Design the housing that carries a tug's driven wheel on the frame, so that the gearbox behind it sees no wheel load. Distances run outward from the outer face of a 12 mm side plate, which has a 72 mm bore. The gearbox's own pilot enters that bore from inside by 4 mm, and its four M8 screws come through from outside on a 100 mm circle, at 45 degrees. The plate offers four M10 threads on the same circle, 15 degrees above and below the horizontal.

Two 6206 bearings (30 x 62 x 16), with 16 mm spacers between them, hold the axle. The wheel's hub begins at 61 mm; its rim, 146 mm across inside, reaches in to 43 mm. The wheel loads the housing with 1.7 kN at 73 mm and 0.9 kN sideways, at 100 mm radius. It runs indoors, and 200 are needed a year.

Everything that matters here is round and coaxial, so the housing is turned from mild steel bar and then drilled. A 6 mm pilot centres it in the plate and leaves 2 mm to the gearbox's pilot.

The bearings sit between 3 and 51 mm. The outer one, 30 mm from the wheel's load, carries (1.7 x 62 + 0.9 x 100)/32 = 6.1 kN. A shoulder with a 56 mm throat stops the bearings inward, and a circlip in a 65 mm groove outward. The bore is 61.99 mm, an M7 fit that holds the outer rings.

The barrel is 76 mm across, which leaves 5.5 mm of wall at the groove and passes well inside the rim. It ends at 57 mm, 4 mm short of the turning hub. The flange, 120 x 14 mm, takes both sets of screws, so the gearbox is clamped through it from outside.

The part in build123d (millimetres):

```python
"""Bearing housing. z runs outward from the side plate's outer face; x is upright and y horizontal."""

import math
from build123d import *

CLEAR = {3: 3.4, 4: 4.5, 5: 5.5, 6: 6.6, 8: 9, 10: 11, 12: 13.5}
SLIP = 0.04
LEAD_IN = 1
PILOT_D, PILOT_L, HUB_FLANGE_D, HUB_FLANGE_T, HUB_D, HUB_L, HUB_THROAT, HUB_PCD = 72, 6, 120, 14, 76, 57, 56, 100
HUB_ANGLES, REDUCER_ANGLES = (15, 165, 195, 345), (45, 135, 225, 315)
BEARING_OD = 62
BEARING_W = 16
BEARING_Z = 3
SPACER_L = 16
BEARING_BORE = 61.99
BEARING_END = BEARING_Z + 2 * BEARING_W + SPACER_L
BORE_CLIP = (65, 2, 2.15)


def sin(a):
    return math.sin(math.radians(a))


def cos(a):
    return math.cos(math.radians(a))


def ring(across, angles):
    return [(across / 2 * cos(a), across / 2 * sin(a)) for a in angles]


def holes(d, places):
    with Locations(*places):
        Hole(d / 2)


def turned(profile):
    """Revolves a profile of (diameter, z) about z."""
    with BuildSketch(Plane.XZ, mode=Mode.PRIVATE) as section:
        Polygon(*[(d / 2, z) for d, z in profile], align=None)
    revolve(section.sketch, Axis.Z)


pilot, c, groove = PILOT_D - SLIP, LEAD_IN, BEARING_END + BORE_CLIP[2]
with BuildPart() as housing:
    turned([(HUB_THROAT, -PILOT_L), (pilot - 2 * c, -PILOT_L), (pilot, c - PILOT_L), (pilot, 0), (HUB_FLANGE_D - 2 * c, 0), (HUB_FLANGE_D, c),
            (HUB_FLANGE_D, HUB_FLANGE_T - c), (HUB_FLANGE_D - 2 * c, HUB_FLANGE_T), (HUB_D, HUB_FLANGE_T), (HUB_D, HUB_L - c), (HUB_D - 2 * c, HUB_L),
            (BEARING_OD + 2 * c, HUB_L), (BEARING_BORE, HUB_L - c), (BEARING_BORE, groove), (BORE_CLIP[0], groove), (BORE_CLIP[0], BEARING_END),
            (BEARING_BORE, BEARING_END), (BEARING_BORE, BEARING_Z), (HUB_THROAT, BEARING_Z)])
    holes(CLEAR[10], [(z, y) for y, z in ring(HUB_PCD, HUB_ANGLES)])
    holes(CLEAR[8], ring(HUB_PCD, REDUCER_ANGLES))

result = housing.part
```
